- This part holds a front corner of a bearing heater's removable hood to the side rim of its steel tray. There is one on each side.
- Heights count from the tray's underside. The rim is 2.5 mm thick, its top is at 18.4 mm and its inner bend ends at 4 mm.
- The hood's side is 1.5 mm sheet, flush with the rim's outer face, and starts at 19 mm. Its M4 screw sits at 26 mm.
- The screw enters a blind rivet nut with a 6 mm body. The nut's head, 9 mm wide and 1 mm thick, lies between this part and the hood.
- Someone may lean on the hood's front edge with 400 N, half on each side. With screws 45 and 236 mm back, the front one takes 200 × 236/191 = 250 N.
- Dry workshop, some oil. The hood comes off for service.
- 1,000 a year, from a small sheet-metal shop.

The hood must sit flush with the rim although its sheet is thinner. A flat tab against the rim's inner face does this without a joggle: it lies 2.5 mm in, which the 1.5 mm hood and the 1 mm nut head fill exactly.

It is laser cut from 2.5 mm DC01, which spot welds to the tray and is coated with it. The lower edge is at 5 mm, 1 mm clear of the bend, so the tab lies flat and overlaps the rim by 13.4 mm for the welds. The nut's head clears the rim's top by 3.1 mm.

The hole is 6.2 mm, because powder coat takes about 0.2 mm from it. At 24 mm width, 17.8 mm of steel remains beside the hole. The screw's 250 N acts 3 mm from the tab's middle plane: 750 N mm / 18.5 mm³ = 40 MPa, against a yield of at least 140 MPa. The upper corners are rounded to 5 mm.

CAD program (FreeCAD, mm):

```python
"""Hood lug. Heights count from the hood screw, 26 mm above the tray's underside."""

import FreeCAD as App
import Part
from FreeCAD import Vector

TRAY_T = 2.5  # sheet of the tray and of this lug
COAT_ROOM = 0.2  # what the powder coat takes from a hole
RIVET_NUT_D = 6 + COAT_ROOM
LUG_W, LUG_BELOW, LUG_ABOVE = 24, 21, 8  # about the hood screw

lug = Part.makeBox(
    TRAY_T, LUG_W, LUG_BELOW + LUG_ABOVE, Vector(-TRAY_T / 2, -LUG_W / 2, -LUG_BELOW)
)
top_corners = [
    e
    for e in lug.Edges
    if abs(e.CenterOfMass.x) < 1e-6 and abs(e.CenterOfMass.z - LUG_ABOVE) < 1e-6
]
lug = lug.makeFillet(5, top_corners)
lug = lug.cut(
    Part.makeCylinder(RIVET_NUT_D / 2, TRAY_T + 2, Vector(-TRAY_T / 2 - 1, 0, 0), Vector(1, 0, 0))
)

result = lug
Part.show(result)
```
